We need the rotary handle of a motor breaker, 300,000 a year. It lies level at OFF and turns clockwise: 33° is TRIPPED, 90° is ON. Resetting takes it 3° past OFF. Measure from the turning axis and the cover's front face.

- Crank: a 5.4 mm square, from 7.15 mm behind the face to flush with it, where draft has narrowed it to 5.26 mm, on a 7.6 mm round shoulder.
- Cover: a 12.2 mm bore, 5.3 mm deep. Its keyways, 3.5 mm wide and 14.5 mm across, lie 45° before OFF. The handle enters there and mustn't come out in use.
- Locking slide: 2 mm thick, 1.7 to 10.4 mm ahead, ending 3.45 mm right. At OFF it pulls 5 mm left, baring a hole from 10.4 mm left. Pushed in, its bolt points backward 2.9 to 5.8 mm left, to 1.5 mm behind the face; a sprung bump underneath, 2 to 3.3 mm right, needs a seat at both ends.
- Tags: 0.4 mm proud, from 12.5 mm below.

Stay within 12.5 mm ahead. A hand may apply 1 Nm.

The handle has to show three positions, pass on 1 Nm and carry the lock. I mould it in PA6-GF30, which is stiff and insulates the hand.

The blade is 26 mm long, so 1 Nm takes 1000 / 26 = 38 N at each end. It stands 12.5 mm ahead of the cover. Its underside is 0.5 mm off the cover, which at the long end would leave only 0.1 mm over the tags. That is too little: the collar stands 0.1 mm off the cover, so a hand that presses the handle in would use it all up, and any tilt would make the end rub on the tags. So I raise the long end's underside by 0.5 mm from 9 mm right of the axis outward, which leaves 0.5 mm with the handle pressed in. Tilt takes less than 0.2 mm of that, as the collar and the lugs have only 0.2 mm of play on the cover between them.

A 12 mm shank turns in the bore. Two lugs, 14.2 mm across, enter by the keyways and never meet them again between -3° and 90°. A 14 mm collar ahead of the cover stops the shank sinking in. Around the square socket's corners about 2.2 mm of shank remains.

The slide's channel is 2.5 mm wide at its mouth. In its floor, the end of the bolt's slot and a notch seat the bump, 5 mm apart. The blade's cheeks stop 10.3 mm from the axis, which leaves the padlock hole clear. The solid end is cored to even out the walls.

The part in build123d (millimetres):

```python
"""Handle, drawn at OFF and seen from the front: X to the right and Y up from the turning axis, Z toward the operator.

The cover's front face lies at Z = 84 (FACE), not at 0.
"""

from build123d import *

DRAFT = 0.55
FACE = 84
DEPTH = 96.5
LOCK_Z = (85.7, 94.4)
LOCK_TRAVEL = 5
DETENT = (-2.8, 3.3)
SHANK_D = 12
SQUARE = 5.4
BOSS_Z = 78.7
BAYONET_R = 7.1
BAYONET_HALF = 1.6
BLADE = ((-11.6, 1.7), (2, 3.3), (14.4, 2))
CUT, KEEP = Mode.SUBTRACT, Mode.INTERSECT


def rise(sketch, z0, z1, mode=Mode.ADD, draft=None):
    """Extrudes a sketch from z0 to z1. If longer than 3 mm it narrows toward z1 by the mould's draft."""
    taper = DRAFT * (abs(z1 - z0) > 3) if draft is None else draft
    solids = extrude(sketch.sketch, abs(z1 - z0), taper=taper, mode=Mode.PRIVATE).solids()
    add([Pos(0, 0, z0) * (s if s.center().Z * (z1 - z0) > 0 else s.mirror(Plane.XY)) for s in solids], mode=mode)


def block(x0, x1, y0, y1, z0, z1, mode=Mode.ADD, draft=None, r=0, pair=False):
    """A rectangular pad or pocket; pair mirrors it to the other side."""
    with BuildSketch() as s:
        outline([(x0, y0), (x1, y0), (x1, y1), (x0, y1)], r)
        if pair:
            mirror(about=Plane.YZ)
    rise(s, z0, z1, mode, draft)


def disc(d, z0, z1, at=(0, 0), mode=Mode.ADD, draft=0):
    """A round boss or hole along Z."""
    with BuildSketch() as s:
        circles(d, at)
    rise(s, z0, z1, mode, draft)


def outline(points, r=0, mode=Mode.ADD):
    """A polygon with round corners, in a sketch."""
    face = Face(Wire.make_polygon(points))
    face = face.fillet_2d(r, face.vertices()) if r else face
    add(face if face.normal_at().Z > 0 else -face, mode=mode)


def circles(d, *centres, mode=Mode.ADD):
    with Locations(*centres):
        Circle(d / 2, mode=mode)


def along_x(points, x0, x1, mode=Mode.ADD, r=0):
    """A profile of (y, z) points, extruded from x0 to x1."""
    with BuildSketch(Plane.YZ.offset(x0)) as s:
        outline(points, r)
    add(extrude(s.sketch, x1 - x0, dir=(1, 0, 0), mode=Mode.PRIVATE), mode=mode)


back, (z0, z1), (tip, _, tail) = FACE + 0.5, LOCK_Z, BLADE
with BuildPart() as p:
    with BuildSketch() as blade:
        with BuildLine():
            ThreePointArc(*BLADE)
            mirror(about=Plane.XZ)
            for x, y in (tip, tail):
                Line((x, y), (x, -y))
        make_face()
    rise(blade, back, DEPTH + 1)
    with Locations((3, 0, DEPTH - 250)):  # crowned top
        Cylinder(250, 10, rotation=(90, 0, 0), mode=KEEP)
    fillet(p.edges().filter_by(lambda e: e.center().Z > back + 1), 0.6)
    with BuildSketch(Plane.XZ) as dome:
        with BuildLine():
            Polyline((0, back + 2.6), (0, back), (8, back), (8, back + 1.2))
            RadiusArc((0, back + 2.6), (8, back + 1.2), 24)
        make_face()
        fillet(dome.vertices().group_by(Axis.X)[-1].sort_by(Axis.Y)[-1], 0.7)
    revolve(dome.sketch, Axis.Z)
    fillet(p.edges(Select.NEW).filter_by(lambda e: e.center().Z > back + 0.1), 0.8)
    root, catch, socket = FACE + 0.1, BOSS_Z - 0.1, SQUARE / 2 + 0.05
    disc(SHANK_D + 2, back, root)
    disc(SHANK_D, back, catch - 1.6, draft=DRAFT)  # shank with a square socket, and bayonet lugs that the crank keeps behind the cover
    block(-BAYONET_HALF, BAYONET_HALF, -BAYONET_R, BAYONET_R, catch, catch - 1.6)
    block(-socket, socket, -socket, socket, catch - 1.6, root, CUT, r=0.5)
    block(7.5, 12.8, -1.2, 1.2, back, DEPTH - 2.2, CUT)
    block(9, tail[0] + 1, -4, 4, back, back + 0.5, CUT)  # lifts the long end clear of the tags
    with BuildSketch(Plane.YZ.offset(tip[0] - 0.2)) as mouth:  # channel of the locking slide
        outline([(-1.25, z0 - 0.25), (1.25, z0 - 0.25), (1.25, z1 + 0.25), (-1.25, z1 + 0.25)])
    extrude(mouth.sketch, 15.3, taper=DRAFT, mode=CUT)
    along_x([(-3, z0 + 1.4), (3, z0 + 1.4), (3, z1 + 0.25), (-3, z1 + 0.25)], -13, -10.3, CUT)
    block(-13, DETENT[1] - LOCK_TRAVEL, -1.25, 1.25, catch - 1.6, z0, CUT)  # the bolt's slot; its end and a notch take the detent
    block(DETENT[1] - 1.3, DETENT[1], -1.1, 1.1, catch - 1.6, z0, CUT)

result = p.part
```
